Oil must not enter where a cable duct meets the next cover on top of a nutrunner. Design the seal for that joint; we need 300 a year.

Heights are from the deck that both parts lie on. The duct's end face is 18 wide and 19.5 high, with a top of radius 44.5 and upper corners rounded to 2.5. A tongue projects from it through the joint: 13.6 wide, from height 4.3 to 15.9.

The opposite face is 2.0 mm away. It is 23 wide, with an opening 14 wide from about height 4 to 16; below the opening it is solid down to the deck. Both faces are flat and fixed by their own screws, so the gap does not close further. The seal is fitted to the duct before assembly.

The fixed 2.0 gap sets the thickness. Nitrile sheet 2.4 thick is squeezed by 0.4, or 17%, and nitrile stands up to oil.

The outline copies the duct's end face, so nothing sticks out, except that it starts 0.2 above the deck to keep the rubber from catching there. The window is the size of the tongue, 13.6 by 11.6. The tongue thus locates the gasket while the adhesive on the duct's face sets.

Its frame is narrowest at the sides, 2.2 mm, of which 2.0 bears on the cover beside the 14 mm opening. Above the window it is 3.6 high in the middle, and below it 4.1.

A flat frame like this is cut straight from sheet by laser, with no die to pay for.

The model, in CadQuery:

```python
"""Duct gasket."""

import math

import cadquery as cq

GASKET_T = 0.8
THICK_GASKET_T = 2.4
WIDTH = 50
HALF = WIDTH / 2
DUCT_W = 18
COVER_WALL = 2
EDGE_R = 2.5
HIGH_CROWN = 44.5
ROOF = 16
DUCT_ROOM_W = DUCT_W - 2 * COVER_WALL
TRAY_T = 3.5
TONGUE_W = DUCT_ROOM_W - 0.4
TONGUE_Y = (TRAY_T + GASKET_T, ROOF - 0.1)


def crowned(width, top, radius, thickness, bottom=0, edge=EDGE_R):
    """The section of a duct, cover or lid."""
    half = width / 2
    shoulder = top - radius + math.sqrt(radius**2 - half**2)
    body = (
        cq.Workplane("XY")
        .moveTo(-half, bottom)
        .lineTo(half, bottom)
        .lineTo(half, shoulder)
        .threePointArc((0, top), (-half, shoulder))
        .close()
        .extrude(thickness)
    )
    if edge:
        body = body.edges("|Z").edges(">Y").fillet(edge)
    return body


def gasket(thickness):
    """A frame round the duct's tongue."""
    tongue = (
        cq.Workplane("XY")
        .center(0, sum(TONGUE_Y) / 2)
        .rect(TONGUE_W, TONGUE_Y[1] - TONGUE_Y[0])
        .extrude(thickness)
    )
    return crowned(DUCT_W, HIGH_CROWN - HALF, HIGH_CROWN, thickness, bottom=0.2).cut(tongue)


result = gasket(THICK_GASKET_T)
```
